Each pin of a plug-in relay needs a sprung contact that grips it and carries its current. Datum: pin axis where it meets the face of a flat brass conductor; z runs along the pin toward the relay.

- Pin 2.36 mm across. It enters through a 2.7 mm guide hole ending at z 9.4, and its tip stops at z 1.8.
- Joined electrically and mechanically to the conductor at z 0.
- Room: 5.2 x 2.7 mm in plan, up to z 9.4.
- Friction on one pin, in or out: 2 to 10 N, for friction coefficients of 0.17 to 0.45.
- Current 15 A continuous.
- The grip must survive repeated relay changes in a dry cabinet.
- 1,600,000 a year.

The grip has to come from elastic bending within 9.4 mm of height, so I use phosphor bronze strip, 0.6 mm thick and 2.6 mm wide, bent into a U with two leaves.

The leaves lean inward to a 1.83 mm throat. A 2.36 mm pin spreads each by 0.26 mm, and each presses with about 7.4 N. Friction on one pin is then 2 x 7.4 x 0.17 = 2.5 N at the low end and 6.7 N at the high end. Bending stress at the foot is about 7.4 x 7.3 / (2.6 x 0.6² / 6) = 350 MPa, to be confirmed by repeated plugging.

The tips flare to a 3.3 mm mouth, wider than the guide hole, so the pin always lands between them.

Both leaves share the current: 15 / 3.1 = 4.8 A/mm². A flat 1.4 mm seat gives 3.6 mm² for the weld.

Bends have an inside radius of 1.2 mm, twice the thickness, and run across the grain to avoid cracks. The blank is a plain rectangle, sheared from slit coil without scrap.

CAD program (CadQuery, mm):

```python
"""Contact fork."""

import math

import cadquery as cq

LEAF_T, LEAF_W, SEAT_W, BEND_R, LEAF_L, TIP_L = 0.6, 2.6, 1.4, 1.2, 5.4, 0.7
LEAF_ANGLE, TIP_ANGLE = 100, 45  # the mouth is 3.3, the throat 1.8: a pin bends each leaf with 7 N


def polar(center, radius, angle):
    a = math.radians(angle)
    return (center[0] + radius * math.cos(a), center[1] + radius * math.sin(a))


OUTER_R = BEND_R + LEAF_T
root = (SEAT_W / 2, OUTER_R)  # bend centres
throat = polar(polar(root, BEND_R + OUTER_R, LEAF_ANGLE - 90), LEAF_L, LEAF_ANGLE)

root_end = LEAF_ANGLE - 90
root_mid = LEAF_ANGLE / 2 - 90
throat_start = LEAF_ANGLE + 90
throat_mid = throat_start - TIP_ANGLE / 2
throat_end = throat_start - TIP_ANGLE

half = (
    cq.Workplane("XZ")
    .moveTo(0, 0)
    .lineTo(SEAT_W / 2, 0)
    .threePointArc(polar(root, OUTER_R, root_mid), polar(root, OUTER_R, root_end))
    .lineTo(*polar(throat, BEND_R, throat_start))
    .threePointArc(polar(throat, BEND_R, throat_mid), polar(throat, BEND_R, throat_end))
    .polarLine(TIP_L, LEAF_ANGLE - TIP_ANGLE)
    .polarLine(LEAF_T, throat_end)
    .lineTo(*polar(throat, OUTER_R, throat_end))
    .threePointArc(polar(throat, OUTER_R, throat_mid), polar(throat, OUTER_R, throat_start))
    .lineTo(*polar(root, BEND_R, root_end))
    .threePointArc(polar(root, BEND_R, root_mid), (SEAT_W / 2, LEAF_T))
    .lineTo(0, LEAF_T)
    .close()
    .extrude(LEAF_W / 2, both=True)
)

result = half.mirror("YZ", union=True)
```
